Long bars up to 55 mm thick stand out of a lathe's spindle through a 90 mm hole in an upright sheet hatch, and when no bar is there, the hole must close by itself against dirt and reaching hands. The part turns on a 6 mm rivet with a light spring washer, 116 mm above the hole's centre, and an operator pushes it aside with one hand, to either side. The hatch's upper edge is 199 mm above the rivet and its other edges are further away; the part should stay within them in every position. Yearly need: 300.

Gravity can do the closing, so the flap is a disc hung well above its centre, with no spring to break.

The disc is 205 mm across, and its 6.3 mm pivot hole lies 85 mm above the middle. Hanging, it covers the 90 mm hole with at least 26 mm to spare all round. It weighs 0.49 kg. Held out level, it pulls back with 0.49 x 9.81 x 0.085 = 0.41 N m, enough to overcome a lightly sprung rivet and still easy to push.

Swung by 93 degrees it clears the hole completely. With a 55 mm bar in place it comes to rest on the bar at about 79 degrees. Its far edge sweeps a radius of 187.5 mm, inside the 199 mm up to the hatch's edge, so the edge doesn't keep it from turning right round. Without a stop that defeats the closing: pushed up to the top, the flap balances there on the washer's friction and leaves the hole open to hands. The flap therefore needs a stop on the hatch, whose designer is asked for a 6 mm pin, 118 mm straight above the rivet and standing out 6 mm. It halts the flap at 120 degrees to either side, past the 93 that clear the hole, and from there the weight still pulls it back with 0.41 x sin 120 = 0.35 N m.

A round outline has no corner to catch a sleeve. It is laser cut from 1.9 mm DC01 sheet, which gives the weight it needs, and powder coated.

The part in CadQuery (millimetres):

```python
"""Bore flap."""

import cadquery as cq

T = 1.9
FLAP_D = 205
FLAP_DROP = 85

result = (
    cq.Workplane("YZ", origin=(-T, 0, 0))
    .center(0, -FLAP_DROP)
    .circle(FLAP_D / 2)
    .center(0, FLAP_DROP)
    .circle(6.3 / 2)
    .extrude(T)
)
```
